Design the driving pinion for the forearm roll of an industrial robot. Its servo motor gives 3.2 N m continuously and is limited to 7.3 N m at peak, at about 4,000 rpm, and its 25 mm shaft ends 8 mm beyond the motor's flange with a 17 mm socket, 26 mm deep. The pinion turns a 120-tooth, module 1 wheel (profile shift −0.3) at 10:1 on a 66 mm centre distance; the wheel's teeth lie 24 to 34 mm from the flange, in oil, and motor and pinion go in together through a 50.6 mm bore, 1,000 times a year.

A 10:1 ratio against 120 teeth means 12 teeth, too few for a bore and key. The pinion is therefore solid, with a shank that is shrunk into the motor's socket.

- The shank is 17.03 mm across, 0.03 mm over the socket, and 27 mm long, so it seats on the socket's floor.
- Twelve teeth would be undercut without a profile shift of about (17 − 12) / 17 = 0.29. I use +0.3, which the wheel's −0.3 balances at 66 mm.
- The teeth are 12 mm wide and cover the wheel's 10 mm with 1 mm to spare at each side.
- The 10 mm neck lies just under the tooth roots, so the hob runs out freely. At peak the teeth push with 1.3 kN in all, 20 mm from the shank, which bends the neck to 32 × 1,300 × 20 / (π × 10³) = 265 MPa, so a 1.5 mm fillet eases its shoulder.
- The turning part of that force is 7.3 / 0.006 = 1.2 kN on small teeth, so the 16MnCr5 is case-hardened after hobbing.

The part in CadQuery (millimetres):

```python
"""Axis 4 pinion. z = 0 is the shank's end on the socket's floor, 18 behind the face of the motor's flange; the teeth lie toward +z."""

import math
import cadquery as cq


def polar(radius, angle):
    return (radius * math.cos(math.radians(angle)), radius * math.sin(math.radians(angle)))


LEAD_IN = 0.5
PRESS = 0.03
BACKLASH = 0.06
PINION_SOCKET_D, PINION_SOCKET_DEPTH = 17, 26  # a plug-in pinion is shrunk into it, down to its floor
SHANK = PINION_SOCKET_D + PRESS
SHANK_LENGTH = PINION_SOCKET_DEPTH + 1
NECK, NECK_LENGTH = 10, 14
TIP, TEETH_LENGTH = 14.6, 12
FILLET = 1.5

module, count, shift = 1, 12, 0.3
thin = BACKLASH * module / 2  # Each gear of a pair gives half of its backlash.


def half_tooth(radius):
    """Half the angle that an involute tooth spans at a radius, in radians."""
    pitch, pressure = module * count / 2, math.radians(20)
    here = math.acos(min(1, pitch * math.cos(pressure) / radius))
    thickness = module * (math.pi / 2 + 2 * shift * math.tan(pressure)) - thin
    return thickness / (2 * pitch) + math.tan(pressure) - pressure - math.tan(here) + here


def toothed_rim(low, length):
    """The involute teeth; a tooth stands on +x."""
    root, tip = module * (count / 2 + shift - 1.25), TIP / 2
    foot = max(root, module * count / 2 * math.cos(math.radians(20)))
    radii = [foot + (tip - foot) * (k / 5) ** 1.5 for k in range(6)]
    halves = [math.degrees(half_tooth(r)) for r in radii]
    rim = cq.Workplane("XY", origin=(0, 0, low)).moveTo(*polar(foot, -halves[0]))
    for k in range(count):
        middle, following = 360 * k / count, 360 * (k + 1) / count
        climb, fall = ([polar(r, middle + side * half) for r, half in zip(radii, halves)] for side in (-1, 1))
        rim = (
            rim.spline(climb[1:], includeCurrent=True)
            .lineTo(*fall[-1])
            .spline(fall[-2::-1], includeCurrent=True)
            .lineTo(*polar(root, middle + halves[0]))
            .lineTo(*polar(root, following - halves[0]))
            .lineTo(*polar(foot, following - halves[0]))
        )
    return rim.close().extrude(length)


r, neck = SHANK / 2, NECK / 2
shoulder = SHANK_LENGTH
teeth_start = shoulder + NECK_LENGTH

turned = (
    cq.Workplane("XZ")
    .moveTo(0, 0)
    .lineTo(r - LEAD_IN, 0)
    .lineTo(r, LEAD_IN)
    .lineTo(r, shoulder - LEAD_IN)
    .lineTo(r - LEAD_IN, shoulder)
    .lineTo(neck + FILLET, shoulder)
    .threePointArc(
        (neck + FILLET * (1 - math.sqrt(0.5)), shoulder + FILLET * (1 - math.sqrt(0.5))),
        (neck, shoulder + FILLET),
    )
    .lineTo(neck, teeth_start)
    .lineTo(0, teeth_start)
    .close()
    .revolve(360, (0, 0, 0), (0, 1, 0))
)

result = turned.union(toothed_rim(teeth_start, TEETH_LENGTH))
```
